A pallet truck's drive wheel, with its motor and steering gear, is to go in and out from below as one unit. This part holds that unit together and joins it to the frame. Positions are from the steering axis, x forward.

- Slewing bearing below, on the axis: Ø130 spigot, six M8 on a 150 mm circle.
- Steering reducer above, at y = 150: Ø50 spigot, four M5 on a 70 mm circle. Its pinion meshes with the bearing's teeth, so the 150 mm centre distance matters.
- Frame: flat underside with M10 threads at (-111, ±108), (-59, ±174) and (105, ±165), and Ø8.1 dowel holes at (-105, ±150). The wheel's heading must return after service.
- Ø20 pins in the frame end at y = ±190, x = -109; the unit passes them on its way in.
- Two M12x1 end switches at 105 mm radius, at 322° and 128°, and stops for the steering at 333° and 117°, each on two M6 screws at 103 and 123 mm radius.
- Worst drive force: 1.4 kN at the tyre, 300 mm below. The wheel also carries up to 3.7 kN of weight, on the steering axis.
- 300 a year.

The weight on the wheel presses this part up against the frame. The tyre's 1.4 kN acts 300 mm down, about 420 N m of tilting moment. A flat 15 mm plate of S355 carries it to six M10 bolts spread round the bearing. The outline is laser-cut and the holes are drilled.

The Ø130 and Ø50 pilots are finished in one set-up, because their distance is the gear's centre distance. Two Ø8 dowel holes at (-105, ±150) bring the wheel's heading back each time the unit is refitted; the bolts have clearance and cannot do that.

The plate is 257 × 380 mm, which leaves 15 mm of metal outside the reducer's pilot. That puts its sides at y = ±190, level with the frame pins' ends. The rear corners therefore have 60 mm radii and pass the pins by about 7 mm; square ones would scrape.

The end switches and the screws of the stop blocks have threads in the plate. It is zinc plated.

The part in CadQuery (millimetres):

```python
"""Mounting plate. Its two pilots fix the pinion's centre distance, and its dowels the wheel's heading.

Here the steering axis stands at x = 225, y = 0, and the plate's underside is z = 0.
"""

from math import cos, radians, sin
import cadquery as cq

SIDES = (-1, 1)
CLEAR = {3: 3.4, 4: 4.5, 5: 5.5, 6: 6.6, 8: 9.0, 10: 11.0, 12: 13.5}
STEER_X = 225
MOUNT_T, MOUNT_X, MOUNT_HALF, MOUNT_DOWELS, DOWEL = 15, (95, 352), 190, [(120, s * 150) for s in SIDES], (8, 20)
MOUNT_REAR_R = 60  # the plate's rear corners pass the ends of the frame pins as the unit goes in from below
MOUNT_BOLTS = [(x, s * y) for x, y in ((114, 108), (166, 174), (330, 165)) for s in SIDES]
MODULE = 2.5
RING_TEETH = 100
PINION_TEETH = 20
PINION_Y = MODULE * (RING_TEETH + PINION_TEETH) / 2
RING_PILOT = 130
RING_RACE = 180
INNER_PCD = 150
OUTER_PCD = 210
LUG_ANGLE, LIMIT_ANGLE, STOP_ANGLE, STOP_SIZE = 225, 97, 108, (40, 20, 10)  # a lug on the bearing's turning ring trips a switch at 92 degrees of steering and meets a stop block at 99
SERVO_PCD = 70
SERVO_PILOT = 50


def polar(origin, r, angle):
    return origin[0] + r * cos(radians(angle)), origin[1] + r * sin(radians(angle))


def ring_of(origin, pcd, count, first=0):
    return [polar(origin, pcd / 2, first + k * 360 / count) for k in range(count)]


STEER_AT = (STEER_X, 0)
STEER_SENSORS = [polar(STEER_AT, OUTER_PCD / 2, LUG_ANGLE + s * LIMIT_ANGLE) for s in SIDES]
STOP_ANGLES = [LUG_ANGLE + s * STOP_ANGLE for s in SIDES]
STOP_R, STOP_SCREW = RING_RACE / 2 + 3 + STOP_SIZE[0] / 2, 10

INNER_SCREWS, REDUCER_SCREWS = ring_of(STEER_AT, INNER_PCD, 6), ring_of((STEER_X, PINION_Y), SERVO_PCD, 4, 45)
STOP_SCREWS = [polar(STEER_AT, STOP_R + s * STOP_SCREW, a) for a in STOP_ANGLES for s in SIDES]

plate = (
    cq.Workplane("XY")
    .center(sum(MOUNT_X) / 2, 0)
    .rect(MOUNT_X[1] - MOUNT_X[0], 2 * MOUNT_HALF)
    .extrude(MOUNT_T)
    .edges("|Z and <X").fillet(MOUNT_REAR_R)
    .edges("|Z and >X").fillet(20)
)

result = (
    plate.faces(">Z").workplane(origin=(0, 0, MOUNT_T))
    .pushPoints([STEER_AT]).hole(RING_PILOT)
    .pushPoints(INNER_SCREWS).hole(CLEAR[8])
    .pushPoints(MOUNT_BOLTS).hole(CLEAR[10])
    .pushPoints(MOUNT_DOWELS).hole(DOWEL[0])
    .pushPoints([(STEER_X, PINION_Y)]).hole(SERVO_PILOT)
    .pushPoints(REDUCER_SCREWS).hole(CLEAR[5])
    .pushPoints(STEER_SENSORS).hole(12)
    .pushPoints(STOP_SCREWS).hole(6)
)
```
